- Closes the upper end of a knee damper, guides its rod and ends its outward stroke.
- Datum: the cylinder's end face.
- Cylinder: M28 × 1 thread, 6.5 mm deep, then a cone that leads into a 26 mm honed bore, which begins 10 mm in. An oil port opens 13.5 mm in.
- Rod: 10 mm, chromed. At full stroke its eye comes within 5.3 mm of the datum.
- Bought parts to hold: lined bush 10 × 12 × 7, U-cup 10 × 15 × 3.6, wiper 10 × 14 × 3, O-ring 23.5 × 1.5.
- Plastic bumper: a 16 mm hub, 1.5 mm long, with a 0.3 mm barb. It snaps in at the inner end and takes the piston's blow.
- Load: 4.5 kN outward through the bumper at each step.
- Oil at up to 170 bar inside, rain and dust outside. 1,500 a year.

Bush and seals must share one axis with the thread, so this is a turned part with its inner seats bored in one chucking. The oil pushes harder than the bumper: 17 × π / 4 × (26² − 10²) is 7,700 N. 7075-T6 carries this at low mass: 7,700 / (π × 27 × 3) is 30 MPa in the thread.

The spigot is 25.94 mm across and ends 13.5 mm in, where the port begins. From the inner end the seats step down: 16 mm for the bumper's hub, 15 mm for the U-cup, 12 mm for the bush. Each part goes in from that side, and the snapped-in hub keeps the seal in place. A web 1 mm thick separates the bush from the wiper, which snaps into a groove behind a lip at the outer end.

The O-ring's groove lies near the spigot's end, past the thread. Outside, only 5.3 mm are free, so the flange is 4 mm thick, and spanner flats 24 mm apart are milled into its outer 2.5 mm.

The model, in FreeCAD:

```python
"""Rod guide, modelled upside down: z = 0 is the cylinder's end face, and z points into the cylinder."""

import FreeCAD as App
import Part
from FreeCAD import Vector

SIDES = (1, -1)

BORE_D = 26
ROD_D = 10
GLAND_THREAD = 28
SPIGOT_L = 13.5
SPIGOT = [(GLAND_THREAD, 0), (GLAND_THREAD, 4.6), (BORE_D - 0.06, 5.6), (BORE_D - 0.06, SPIGOT_L - 0.4), (BORE_D - 0.6, SPIGOT_L)]
SPIGOT_SEAL_Z = 11.4  # its O-ring is 26.6 outside, and passes under the thread's crests
SPIGOT_GROOVES = [(26.5, 0, 1.6), (23.6, SPIGOT_SEAL_Z - 1, SPIGOT_SEAL_Z + 1)]  # (d, from, to)
GUIDE_T, GUIDE_FLATS, GUIDE_FLAT_H, GUIDE_BUSH_D, GUIDE_BUSH_L, WIPER_D, WIPER_T = 4, 24, 2.5, 12, 7, 14, 3
WIPER_LIP_D, WIPER_LIP_T = 12.5, 1  # the wiper snaps into a groove behind this lip
ROD_SEAL_D = 15
ROD_SEAL_ROOM = 4
BUMPER_HUB_D = 16
BUMPER_HUB_L = 1.5
BUMPER_BARB, BUMPER_NECK_L = 0.3, 0.7
ROD_SEAL_Z = SPIGOT_L - BUMPER_HUB_L - ROD_SEAL_ROOM
GUIDE = [(29, -GUIDE_T), (31, 1 - GUIDE_T), (31, 0), *SPIGOT]  # (d, z) upward
GUIDE_HOLES = [(ROD_D + 0.2, SPIGOT_L - 19, SPIGOT_L),  # bush seat
               (BUMPER_HUB_D, SPIGOT_L - BUMPER_HUB_L, SPIGOT_L),
               (ROD_SEAL_D, ROD_SEAL_Z, SPIGOT_L),
               (GUIDE_BUSH_D, ROD_SEAL_Z - GUIDE_BUSH_L, SPIGOT_L),
               (WIPER_LIP_D, -GUIDE_T, WIPER_LIP_T + WIPER_T - GUIDE_T)]  # wiper lip
WIPER_GROOVE = (WIPER_D, WIPER_LIP_T - GUIDE_T, WIPER_LIP_T + WIPER_T - GUIDE_T)
BARB_GROOVE = (BUMPER_HUB_D + 2 * (BUMPER_BARB + 0.1), SPIGOT_L - BUMPER_HUB_L, SPIGOT_L - BUMPER_NECK_L)


def spin(profile):
    """Revolves (d, z) corners about z."""
    points = [Vector(0, 0, profile[0][1]), *(Vector(d / 2, 0, z) for d, z in profile), Vector(0, 0, profile[-1][1])]
    face = Part.Face(Part.makePolygon(points + points[:1]))
    return face.revolve(Vector(0, 0, 0), Vector(0, 0, 1), 360)


def peg(d, z0, z1):
    """A cylinder about z, d across, from z0 up to z1."""
    return Part.makeCylinder(d / 2, z1 - z0, Vector(0, 0, z0))


guide = spin(GUIDE)
for d, z0, z1 in SPIGOT_GROOVES:
    guide = guide.cut(peg(2 * d, z0, z1).cut(peg(d, z0, z1)))
for hole in GUIDE_HOLES:
    guide = guide.cut(peg(*hole))
for groove in (WIPER_GROOVE, BARB_GROOVE):
    guide = guide.cut(peg(*groove))
for s in SIDES:
    corner = Vector(s * (GUIDE_FLATS / 2 + 10) - 10, -20, GUIDE_FLAT_H - GUIDE_T - 40)
    guide = guide.cut(Part.makeBox(20, 40, 40, corner))

result = guide.removeSplitter()
Part.show(result)
```
